- Rear housing of a drone's stabilised camera; it also carries away the sensor's 1 W. Datum: where the gimbal's axes cross; lens toward -y.
- Front bezel joins at y = -7: 31.2 mm wide, 26.4 high, rounded.
- Camera module, 20 × 17.5 mm, centred at x = 1.7, its back at y = 3.4. It has a 1.03 mm hole at x = -4.3, z = -5.5 and a slot of that width at x = 7.7, z = 5.5.
- Roll axle on x = z = 0: tail Ø2.72, shoulder coned to 3.0. Its bearing's inner ring, 4.14 mm across outside, starts at y = 6.7; the fixed motor drum's face is at y = 7.3.
- A fixed lug on that drum, radii 5.8 to 8 and 17.5° wide, points straight down (-z) and reaches y = 6.6. It must end roll at -230° and 95°, counted right-handed about -y.
- Everything that rolls stays within 16 mm of the roll axis.
- Outdoors, 0 to 40 °C, in moving air. 500,000 a year.

It has to be stiff, light and a heat sink at once, so it is die-cast in A380 with 1 mm walls, drawn along the lens. The axle hole is drilled and reamed after casting, for a 0.02 mm press fit.

Seven fins stand on top, 2.8 mm apart and 1 to 1.3 mm thick. They rise only to a radius of 15.6 mm. The housing is already that far from the axis at its sides, so the fins use room that it sweeps anyway when it rolls.

Inside, four posts hold the module's back at y = 3.4, and carry its heat to the wall. Two end in 0.92 mm pins, 0.8 mm high: one enters the hole, the other the slot, so the module is located without being forced.

A ring behind the wall touches only the bearing's inner ring. Beside it a lug 17.5° wide meets the fixed one; two such lugs use up the 35° that 325° of travel leaves.

The model, in CadQuery:

```python
"""Camera shell."""

import math
import cadquery as cq

ROLL_RANGE = (-230, 95)
CAST_WALL = 1.0
MF63 = (3, 6, 2, 7.2, 0.6)
AXLE_STEP = 0.3
LINK_FACE = -0.9
LINK_GRIP = 1.6
ROLL_LUG_R = (5.8, 8)
ROLL_LUG_H = 0.7
ROLL_Y = 7.3
CAMERA_SEAM = -7
LENS_X = 1.7
CAMERA_HALF, CAMERA_HIGH, CAMERA_R = 15.6, 13.2, 15.6
FIN_PITCH, FIN_COUNT = 2.8, 7


def slope(degrees):
    return math.tan(math.radians(degrees))


def fitted(corners):
    """Each corner's point, the ways to its neighbours, and its radius, made smaller where a side is too short for it."""
    points, count = [cq.Vector(c[0], c[1], 0) for c in corners], len(corners)
    ways = [((points[k - 1] - p).normalized(), (points[(k + 1) % count] - p).normalized()) for k, p in enumerate(points)]
    tangents = [math.tan(u.getAngle(v) / 2) for u, v in ways]
    backs = [c[2] / t for c, t in zip(corners, tangents)]
    shares = [min(1, 0.94 * (points[(k + 1) % count] - points[k]).Length / (backs[k] + backs[(k + 1) % count] + 1e-9)) for k in range(count)]
    return [(p, u, v, b * t * min(shares[k - 1], shares[k]), t) for k, (p, (u, v), b, t) in enumerate(zip(points, ways, backs, tangents))]


def outline(corners, y):
    """A closed wire of lines and arcs."""
    edges, ends = [], []
    at = lambda p: cq.Vector(p.x, y, p.y)
    for p, u, v, radius, tangent in fitted(corners):
        middle = p + (u + v).normalized() * (radius * (math.hypot(1, 1 / tangent) - 1))
        ends.append((at(p + u * (radius / tangent)), at(middle), at(p + v * (radius / tangent))))
    for k, (a, middle, b) in enumerate(ends):
        edges.append(cq.Edge.makeThreePointArc(a, middle, b))
        edges.append(cq.Edge.makeLine(b, ends[(k + 1) % len(ends)][0]))
    return cq.Wire.assembleEdges(edges)


def normals(corners):
    """The outward normal of the side that starts at each corner."""
    return [cq.Vector(b[1] - a[1], a[0] - b[0], 0).normalized() for a, b in zip(corners, corners[1:] + corners[:1])]


def inset(corners, gaps):
    """The outline with each side moved inward."""
    out, ns = [], normals(corners)
    for k, (p, _, _, radius, _) in enumerate(fitted(corners)):
        m, n, g, h = ns[k - 1], ns[k], gaps[k - 1], gaps[k]
        turn = m.x * n.y - m.y * n.x
        out.append((p.x - (g * n.y - h * m.y) / turn, p.y - (h * m.x - g * n.x) / turn, max(radius - (g + h) / 2, 0.2)))
    return out


def turned(points, angle=360):
    """A round piece about the y axis, from its (radius, y) section."""
    return cq.Workplane("XY").polyline(points).close().revolve(angle, (0, 0, 0), (0, 1, 0))


def peg(x, z, start, end, d, draft=0):
    """A pin along y, d across at its end and thicker toward its start."""
    height = abs(end - start)
    cone = cq.Solid.makeCone(d / 2 + height * slope(draft), d / 2, height, cq.Vector(x, start, z), cq.Vector(0, end - start, 0))
    return cq.Workplane(obj=cone)


def between(rows, station):
    """The row at that station, on curves that pass through the given rows and never overshoot them."""
    k = min(max(sum(r[0] <= station for r in rows) - 1, 0), len(rows) - 2)
    rate = lambda i, j: (rows[i + 1][j] - rows[i][j]) / (rows[i + 1][0] - rows[i][0])
    eased = lambda p, q: 2 * p * q / (p + q) if p * q > 0 else 0
    lean = lambda i, j: eased(rate(max(i - 1, 0), j), rate(min(i, len(rows) - 2), j))
    h = rows[k + 1][0] - rows[k][0]
    t = (station - rows[k][0]) / h
    return (station, *((1 + 2 * t) * (1 - t) ** 2 * rows[k][j] + t * (1 - t) ** 2 * h * lean(k, j) + t * t * (3 - 2 * t) * rows[k + 1][j] + t * t * (t - 1) * h * lean(k + 1, j) for j in range(1, len(rows[0]))))


def flow(rows, section, start, end, wall=0.0, count=8):
    """A smooth body along y through the section of each row; with wall, the room inside it."""
    first, last = rows[0][0], rows[-1][0]
    at = lambda s: section(*between(rows, min(max(s, first), last)))

    def inside(s):
        corners = at(s)
        near = [(at(s + wall * f), wall * math.sqrt(1 - f * f)) for f in (-0.9, -0.7, -0.4, 0, 0.4, 0.7, 0.9)]

        def reach(c, k, n):
            a, b = c[k], c[(k + 1) % len(c)]
            return ((a[0] + b[0]) * n.x + (a[1] + b[1]) * n.y) / 2

        return inset(corners, [max(reach(corners, k, n) - reach(c, k, n) + rest for c, rest in near) for k, n in enumerate(normals(corners))])

    fine = [start + (end - start) * k / 240 for k in range(241)]
    shapes = [at(s) for s in fine]
    run = [0]
    for a, b in zip(shapes, shapes[1:]):
        run.append(run[-1] + math.hypot(fine[1] - fine[0], max(math.dist(p[:2], q[:2]) for p, q in zip(a, b))))
    stations = [between(list(zip(run, fine)), run[-1] * k / (count - 1))[1] for k in range(count)]
    wires = [outline(inside(s) if wall else at(s), s) for s in stations]
    return cq.Workplane(obj=cq.Solid.makeLoft(wires))


def camera_section(y, half, top, bottom):
    right = [(0.6 * half, bottom, 7), (half, 0.36 * bottom, 9), (half, 0.36 * top, 9), (0.6 * half, top, 7)]
    return right + [(-x, z, r) for x, z, r in right[::-1]]


CAMERA_BACK = ROLL_Y + LINK_FACE
SHELL_ROWS = [(CAMERA_SEAM, CAMERA_HALF, CAMERA_HIGH, -CAMERA_HIGH), (0, 15.4, 12.2, -12.8), (4.5, 14.8, 11.5, -12.2), (CAMERA_BACK, 13.6, 10.5, -11)]
MODULE_BACK = 3.4
MODULE_SEATS = [(-6, -5.5), (6, 5.5), (-6, 5.5), (6, -5.5)]
MODULE_DOWEL = 1

skin = flow(SHELL_ROWS, camera_section, CAMERA_SEAM, CAMERA_BACK)
room = flow(SHELL_ROWS, camera_section, CAMERA_SEAM - 1, CAMERA_BACK - CAST_WALL, CAST_WALL)

fins = (
    cq.Workplane("ZX", origin=(0, CAMERA_SEAM, 13))
    .rarray(1, FIN_PITCH, 1, FIN_COUNT)
    .rect(10, 1.3)
    .extrude(CAMERA_BACK - 2 - CAMERA_SEAM, taper=0.7)
)
crest = (
    turned([(0, CAMERA_SEAM), (CAMERA_R, CAMERA_SEAM), (CAMERA_R - 0.4, CAMERA_BACK - 2.2), (0, CAMERA_BACK - 2.2)])
    .faces(">Y")
    .edges()
    .fillet(3)
)

shell = skin.union(fins.intersect(crest)).cut(room)
shell = shell.union(peg(0, 0, CAMERA_BACK - 0.5, CAMERA_BACK - LINK_GRIP, 5.4, 5))

# seats of the image sensor
for x, z in MODULE_SEATS:
    shell = shell.union(peg(LENS_X + x, z, CAMERA_BACK - 0.5, MODULE_BACK, 2.2, 5))
for x, z in MODULE_SEATS[:2]:
    shell = shell.union(peg(LENS_X + x, z, MODULE_BACK, MODULE_BACK - 0.8, MODULE_DOWEL - 0.08, 3))

# The ring that bears on a bearing's inner ring only
bearing_face = ROLL_Y - MF63[4]
shell = shell.union(peg(0, 0, CAMERA_BACK - 0.2, bearing_face, MF63[0] + 1.1, 20))

# The lug on the camera's back shares with the roll drum's lug what the range leaves of a turn
low, high = ROLL_RANGE
lug_angle = (360 - high + low) / 2
lug_middle = 270 + (low + high) / 2
r0, r1 = ROLL_LUG_R
y0, y1 = CAMERA_BACK - 0.1, CAMERA_BACK + ROLL_LUG_H
roll_lug = turned([(r0, y0), (r1, y0), (r1, y1), (r0, y1)], lug_angle).rotate((0, 0, 0), (0, 1, 0), lug_middle - lug_angle / 2)
shell = shell.union(roll_lug)

# Its countersink leads the axle's tail in, and stops its shoulder.
r = MF63[0] / 2
axle_hole = turned([
    (0, CAMERA_BACK - 4),
    (r - AXLE_STEP / 2, CAMERA_BACK - 4),
    (r - AXLE_STEP / 2, bearing_face - AXLE_STEP / 2),
    (r, bearing_face),
    (0, bearing_face),
])

result = shell.cut(axle_hole)
```
